All cables of a router's gantry arrive in one 54 mm conduit from the floor, and its gland must be anchored under a steel cable tray 110 mm wide, whose underside is 190 mm above the floor. The gland has an 88 mm square flange, four holes for M5 screws 36 mm either side of its centre in both directions, and a 56 mm bore through which the cables pass on. Someone may trip over the conduit and pull on it; 60 machines a year.

The conduit's pull should go into the tray and not into the cables. An upright plate of 6 mm S235, 110 mm square, hangs from the tray's underside and is welded along its top edge.

At 110 mm it leaves 11 mm round the gland's flange for the weld and the paint, and its lower edge stays 80 mm above the floor, clear of brooms and puddles.

The cable hole is 62 mm, 6 mm more than the gland's bore, so no cut steel edge reaches the cables. Four M5 threads in the 6 mm plate let the gland be changed from one side. The outline and the cable hole are laser cut, the four screw holes are drilled 4.2 mm in a jig and tapped, and the plate is painted with the tray.

CAD program (FreeCAD, mm):

```python
"""Gland plate, drawn lying flat. Origin at the gland's centre, on the face that takes its flange; the edge welded to the tray is 55 from it."""

import FreeCAD as App
import Part
from FreeCAD import Vector

Z = Vector(0, 0, 1)


def both(size, centre=0):
    return [centre - size, centre + size]


def grid(xs, ys, z):
    return [Vector(x, y, z) for x in xs for y in ys]


BRACKET_T = 6
TRAY_W = 110
GLAND_BORE = 56
GLAND_SCREWS = both(36)
ORIGIN = [Vector(0, 0, 0)]


def holes(shape, spots, way, d, depth):
    return shape.cut([Part.makeCylinder(d / 2, depth, spot, way) for spot in spots])


def pad(u, v, length, radius):
    """A rectangle with round corners, raised from a plane."""
    low, high = length
    box = Part.makeBox(u, v, high - low, Vector(-u / 2, -v / 2, low))
    corners = [e for e in box.Edges if e.BoundBox.ZLength > (high - low) / 2]
    return box.makeFillet(radius, corners)


def gland_seat(shape, t):
    shape = holes(shape, ORIGIN, -Z, GLAND_BORE + 6, t)
    return holes(shape, grid(GLAND_SCREWS, GLAND_SCREWS, 0), -Z, 5, t)


plate = pad(TRAY_W, TRAY_W, (-BRACKET_T, 0), 3)
plate = gland_seat(plate, BRACKET_T)

result = plate
Part.show(result)
```
